People carry a 20 kg drone by a bar at its nose or tail, with bare or gloved hands, in frost and in summer sun. The bar sits between two upright lugs, 5 mm thick and 130 mm apart inside, each with a 5.5 mm hole for an M5 x 16 screw on the bar's axis. The lugs' ends are 18 mm across. One bar may have to lift the whole aircraft, 200 N upward at its middle. Make 120 a year.

The hand wants a round bar that is neither icy nor hot, so I choose acetal over metal. It is turned from rod to 17 mm, just inside the 18 mm lugs, and faced to 130 mm. Each end has an M5 thread 14 mm deep; the screw passes the 5 mm lug and takes 11 mm of it.

Between its threads the bar is plain. Taken as a bar resting on its ends, it sees 100 N x 65 mm = 6.5 N m at its middle, which is 13.5 MPa, a fifth of what acetal stands, and sags about 0.8 mm.

I drill no cross-holes through it, for nothing in the task needs them. Eight of 4 mm, 12 mm apart, would cost eight drillings a bar, put sixteen sharp rims under a hand that bears 200 N, and hold water and ice. The innermost would lie 6 mm from the middle, where the bar sees 100 N x 59 mm = 5.9 N m. With the holes upright, that would be about 19 MPa, and about double at their rims.

CAD program (build123d, mm):

```python
"""Handle grip."""

from collections import namedtuple
from build123d import *

UP = (0, 0, 1)
DOWN = (0, 0, -1)
Bore = namedtuple("Bore", "at along d depth kind", defaults=("drill",))
PITCH = {3: 0.5, 4: 0.7, 5: 0.8, 6: 1.0, 6.35: 1.27, 8: 0.75}
LEAD_IN = 0.3
RUN_OUT = 3  # pitches of drilled hole under a blind thread
GRIP_D = 17
GRIP_L = 130


def facing(at, direction):
    return Plane(at, z_dir=direction).location


def turned(points, mode=Mode.ADD):
    with BuildSketch(Plane.XZ) as half:
        Polygon(*points, align=None)
    revolve(half.sketch, Axis.Z, mode=mode)


def stepped(steps, z=0, edge=LEAD_IN):
    """A shaft of (diameter, length) steps along z, chamfered at both ends."""
    points = [(0, z)]
    for d, length in steps:
        points += [(d / 2, z), (d / 2, z + length)]
        z += length
    (r0, z0), (r1, z1) = points[1], points[-1]
    turned([points[0], (r0 - edge, z0), (r0, z0 + edge), *points[2:-1], (r1, z1 - edge), (r1 - edge, z1), (0, z1)])


def drill(bores):
    tools = []
    for at, along, d, depth, kind in bores:
        r = d / 2
        wall = [(r + LEAD_IN, 0), (r, LEAD_IN), (r, depth)] if kind == "ream" else [(r, 0), (r, depth)]
        tip = depth
        if kind == "blind":
            core, floor = r - PITCH[d] / 2, depth + RUN_OUT * PITCH[d]
            wall, tip = wall + [(core, depth), (core, floor)], floor + 0.6 * core
        half = Face(Wire.make_polygon([(x, 0, z) for x, z in [(0, 0), *wall, (0, tip)]]))
        tools.append(facing(at, along) * Solid.revolve(half, 360, Axis.Z))
    add(tools, mode=Mode.SUBTRACT)


def end_threads(length, d=4, depth=10):
    return [Bore((0, 0, 0), UP, d, depth, "blind"), Bore((0, 0, length), DOWN, d, depth, "blind")]


GRIP_HOLES = end_threads(GRIP_L, 5, 14)
d = GRIP_D
length = GRIP_L
bores = GRIP_HOLES

with BuildPart() as piece:
    stepped([(d, length)])
    drill(bores)

result = piece.part
```
